Where a drone's tail cone comes off, a frame closes the rear end of the fuselage and lines the cone up. From the fuselage axis, the room inside the skin is 112 mm wide and reaches 57 up and 58 down. Two 6 mm dowels on the cone enter at x ±38, z 4, and together carry about 100 N of shear. A panel socket of 44 x 11 mm is bonded in at z −30. A level tray 3 mm thick ends here at z −16.5, with two tabs 16 wide at x ±18. Cooling air must pass aft both above the tray and below the socket. The cone is taken off after every job, and 100 frames are made a year.

All the interfaces lie in one plane, so a flat 3 mm plywood plate cut on a laser does the work, and one cut places dowels, socket and tray to each other. The outline is about 110 x 113 mm, which leaves a gap all round for bonding paste.

The dowel holes are 6.25 mm, so the cone slides on by hand. At 50 N each, a dowel bears on 6 x 3 mm of wood with 2.8 MPa. The tray's tabs stand in slots of 16.2 x 3.2 mm.

A window 56 mm wide, from z 7 to 47, passes the air above the tray. It stops about 11 mm short of the dowel holes and 6 mm short of the rim. Below the socket the air has a slot of 36 x 8 mm, with 4.4 mm of wood between the two.

The part in CadQuery (millimetres):

```python
"""Seam frame, drawn lying flat: x to the right, height above the fuselage axis (the brief's z) along y, and z aft. The origin is on that axis, at mid-thickness."""

import math
import cadquery as cq

PASTE = 0.8
SEAM = 0.5  # gap round a hatch or a panel that comes off
PLY = 3  # ribs, frames and floors
SLOT = PLY + 0.2
NOSE, CONE_SEAM, TAIL_END = 457, -438, -815
HULL_ROWS = [  # y, half width, height above the axis, depth below it, fullness above, fullness below
    (NOSE, 0, 0, 0, 2.1, 2.2),
    (436, 44, 40, 29, 2.1, 2.4),
    (397, 68, 65, 44, 2.2, 2.5),
    (328, 87, 88, 55, 2.2, 2.7),
    (250, 98, 100, 63, 2.2, 2.7),
    (160, 105, 106, 70, 2.2, 2.7),
    (60, 106, 105, 74, 2.2, 2.7),
    (-60, 103, 97, 77, 2.2, 2.7),
    (-180, 93, 85, 77, 2.2, 2.7),
    (-300, 78, 72, 73, 2.2, 2.7),
    (CONE_SEAM, 57, 58, 59, 2.2, 2.5),
    (-600, 37, 42, 40, 2.1, 2.1),
    (-720, 29, 32, 30, 2, 2),
    (TAIL_END, 25, 25, 25, 2, 2),
]
HULL_WALL = 1.1
SEAM_FRAME = CONE_SEAM - SEAM / 2 + PLY / 2
TAB = 16
TRAY_Z = -16.5
SEAM_PLUG_Z, SEAM_WINDOW, DOWEL_AT, DOWEL = -30, (56, 7, 47), (38, 4), (6, 20)  # window: width, z of its two edges
POWER_PLUG = (44, 11)


def through(xs, values, x):
    """The value at x of a smooth curve through a table."""
    k = min(max(sum(v <= x for v in xs) - 1, 0), len(xs) - 2)

    def slope(i):
        j = min(max(i, 1), len(xs) - 2)
        before, after = ((values[n + 1] - values[n]) / (xs[n + 1] - xs[n]) for n in (j - 1, j))
        return before + (after - before) * (2 * xs[i] - xs[j - 1] - xs[j]) / (xs[j + 1] - xs[j - 1])

    step = xs[k + 1] - xs[k]
    t = (x - xs[k]) / step
    return (1 + 2 * t) * (1 - t) ** 2 * values[k] + t * t * (3 - 2 * t) * values[k + 1] + step * t * (1 - t) * ((1 - t) * slope(k) - t * slope(k + 1))


def hull_row(y, inset=0):
    """Half width, height, depth and the two fullnesses of the fuselage at y, so far inside its skin."""
    roots, columns = [math.sqrt(NOSE - row[0]) for row in HULL_ROWS], list(zip(*HULL_ROWS))

    def size(k, at):
        return through(roots, columns[k], math.sqrt(max(NOSE - at, 0)))

    leans = [math.radians(a) for a in range(-20, 91, 2)] if inset > 0 else [0]
    return (*(min(size(k, y + inset * math.sin(a)) - inset * math.cos(a) for a in leans) for k in (1, 2, 3)), size(4, y), size(5, y))


def hull_point(y, angle, inset=0):
    """A point of the section at y, as (x, z); the angle runs from the right flank over the spine."""
    half, top, bottom, above, below = hull_row(y, inset)
    c, s = math.cos(math.radians(angle)), math.sin(math.radians(angle))
    high, power = (top, above) if s >= 0 else (bottom, below)
    reach = (abs(c) ** power + abs(s) ** power) ** (-1 / power)
    return half * c * reach, high * s * reach


def hull_outline(y, gap=PASTE, wall=HULL_WALL):
    """Points round the room inside the fuselage for a frame whose middle is at y, as (x, z)."""
    def point(angle):
        return min((hull_point(y + dy, angle, wall + gap) for dy in (-PLY / 2, PLY / 2)), key=lambda p: math.hypot(*p))

    return [point(a) for a in range(0, 360, 10)]


TAB_XS = (-18, 18)
dowel_hole = DOWEL[0] + 0.25

width, low, high = SEAM_WINDOW
outline = hull_outline(SEAM_FRAME)

plug = (
    cq.Workplane("XY")
    .box(POWER_PLUG[0] + 0.2, POWER_PLUG[1] + 0.2, 2 * PLY)
    .edges("|Z")
    .fillet(2)
    .translate((0, SEAM_PLUG_Z, 0))
)
window = (
    cq.Workplane("XY")
    .box(width, high - low, 2 * PLY)
    .edges("|Z")
    .fillet(10)
    .translate((0, (low + high) / 2, 0))
)

frame = (
    cq.Workplane("XY")
    .spline(outline, periodic=True, parameters=list(range(len(outline) + 1)), makeWire=True)
    .extrude(PLY / 2)
    .mirror("XY", union=True)
    .cut(plug)
    .cut(window)
)
frame = (
    frame.faces(">Z")
    .workplane(origin=(0, 0, 0))
    .pushPoints([(s * DOWEL_AT[0], DOWEL_AT[1]) for s in (1, -1)])
    .circle(dowel_hole / 2)
    .cutThruAll()
    .pushPoints([(0, SEAM_PLUG_Z - POWER_PLUG[1] - 3)])
    .slot2D(36, 8)
    .cutThruAll()
    # slots for the tabs of the tray
    .pushPoints([(x, TRAY_Z) for x in TAB_XS])
    .rect(TAB + 0.2, SLOT)
    .cutThruAll()
)

result = frame
```
